The pin that pallets run into, and the piston rod of the cylinder that drops it. z = 0 is the floor of the piston's seat, tip upward.

- Piston: seat 19.98 mm across, up to z = 13.5, sealed to the rod by an 18 x 1 O-ring. Below the floor are 5.5 mm of piston with a 10.5 mm hole, then an M10 x 1 nut 10 mm high.
- A rubber ring, 18.6 mm bore and 1.5 mm thick, must stay on the rod just above the piston.
- Bush: 20 mm bore, z = 23.5 to 38.5.
- Fixed mouth: z = 45. The tip stands at least 18 mm above it. After 25 mm of travel it is level with the mouth or below, yet still inside a wiper lip 6.2 mm below the mouth.
- Blow: 3,270 N sideways near the tip.
- The nut is tightened with the ground surface untouched.
- Greased, dusty; 5,000 a year.

The travel and the wiper lip allow a tip between about 20 and 25 mm above the mouth. A low tip shortens the lever, so it stands 21 mm out, at z = 66. A blow 1 mm below it acts 34 mm from the bush's middle and bends the rod with 3,270 x 34 = 111 N m, or 142 MPa in a 19.96 mm shank.

420 stainless carries that easily and can be hardened against dents and wear. The rod is turned from bar, induction-hardened and ground. The tip's chamfer is blended at R0.6 so that no edge meets the wiper.

The piston sits on the same ground diameter, so side force stays off the threaded tail. The O-ring has a groove at z = 9, and a 19 mm neck at z = 13.5 holds the rubber ring. The tail is 17 mm long, so it passes the nut by 1.5 mm. A hexagon socket in its end takes a 5 mm key, which holds the rod while the nut turns.

The model, in FreeCAD:

```python
"""Rod. The shoulder is z = 0."""

import math
import FreeCAD as App
import Part
from FreeCAD import Vector

BORE, ROD_D, STROKE = 32, 20, 25
LEAD_IN = 0.5
BARREL_L = 51
COVER_T = 14.5
FRONT_SPIGOT_L = 4
REAR_SPIGOT_L = 3
CORD_GROOVE_W = 1.5
CORD_GROOVE_DEPTH = 0.75
DRILL_POINT = 140
COLLAR_H = 11.5
ROD_OUT = 21  # above the collar at rest, where the spring holds it; the stroke takes its top 4 below the mouth, still inside the wiper
ROD_PLAY = 0.04  # f7 in the bush
TIP_BLEND_R = 0.6  # ground between chamfer and shank, so that no edge meets the wiper
ROD_RING_AT, TAIL_L, RELIEF_D, RELIEF_W = 9, 17, 8.5, 2  # from the shoulder
NUT_D = 10
KEY_AF, KEY_DEPTH, KEY_MOUTH_D = 5.05, 7, 6  # ISO 4762 socket: a 5 mm hexagon key in the tail holds the rod while the nut is tightened
KEY_PILOT_D, KEY_PILOT_L = 5.1, 9
SEAT_PLAY = 0.02
SEAT_L = 13.5
NECK_D = 19
CUSHION_T = 1.5
COLLAR_TOP = COVER_T + COLLAR_H  # the fixed mouth, from the front cover's joint face
FRONT_Z = COVER_T + BARREL_L
SHANK_D = ROD_D - ROD_PLAY
SEAT_D = SHANK_D + SEAT_PLAY
PISTON_L = BARREL_L - FRONT_SPIGOT_L - REAR_SPIGOT_L - 2 * CUSHION_T - STROKE
SEAT_Z = PISTON_L - SEAT_L
ROD_GROOVES = [(ROD_RING_AT, CORD_GROOVE_W, SEAT_D - 2 * CORD_GROOVE_DEPTH), (SEAT_L, CUSHION_T, NECK_D), (-RELIEF_W, RELIEF_W, RELIEF_D)]
PISTON_AT = COVER_T + REAR_SPIGOT_L + CUSHION_T + STROKE
SHOULDER_AT = PISTON_AT + SEAT_Z
ROD_TOP = FRONT_Z + COLLAR_TOP + ROD_OUT
ROD_L = ROD_TOP - SHOULDER_AT


def rim(part, d, z):
    """The circular edges of that diameter at that height."""
    circles = [e for e in part.Edges if isinstance(e.Curve, Part.Circle)]
    return [e for e in circles if abs(2 * e.Curve.Radius - d) < 1e-4 and abs(e.Curve.Center.z - z) < 1e-4]


def groove(z, width, root_d):
    """What an outside groove takes away, from z upward."""
    base = Vector(0, 0, z)
    return Part.makeCylinder(BORE / 2, width, base).cut(Part.makeCylinder(root_d / 2, width, base))


tail_end = Vector(0, 0, -TAIL_L)
rod = Part.makeCylinder(SHANK_D / 2, ROD_L)
rod = rod.fuse(Part.makeCylinder(NUT_D / 2, TAIL_L, tail_end)).removeSplitter()
rod = rod.makeChamfer(LEAD_IN, rim(rod, SHANK_D, ROD_L) + rim(rod, SHANK_D, 0))
rod = rod.makeChamfer((NUT_D - RELIEF_D) / 2, rim(rod, NUT_D, -TAIL_L))
rod = rod.makeFillet(TIP_BLEND_R, rim(rod, SHANK_D, ROD_L - LEAD_IN))
for sizes in ROD_GROOVES:
    rod = rod.cut(groove(*sizes))

# Key socket
point = KEY_PILOT_D / 2 / math.tan(math.radians(DRILL_POINT / 2))
rod = rod.cut(Part.makeCylinder(KEY_PILOT_D / 2, KEY_PILOT_L, tail_end))
rod = rod.cut(Part.makeCone(KEY_MOUTH_D / 2, 0, KEY_MOUTH_D / 2, tail_end))
rod = rod.cut(Part.makeCone(KEY_PILOT_D / 2, 0, point, Vector(0, 0, KEY_PILOT_L - TAIL_L)))
corner_r = KEY_AF / 2 / math.cos(math.radians(30))
corners = [Vector(corner_r * math.cos(math.radians(a)), corner_r * math.sin(math.radians(a)), -TAIL_L) for a in range(0, 360, 60)]
hexagon = Part.Face(Part.makePolygon(corners + corners[:1]))
rod = rod.cut(hexagon.extrude(Vector(0, 0, KEY_DEPTH)))

result = rod.removeSplitter()
Part.show(result)
```
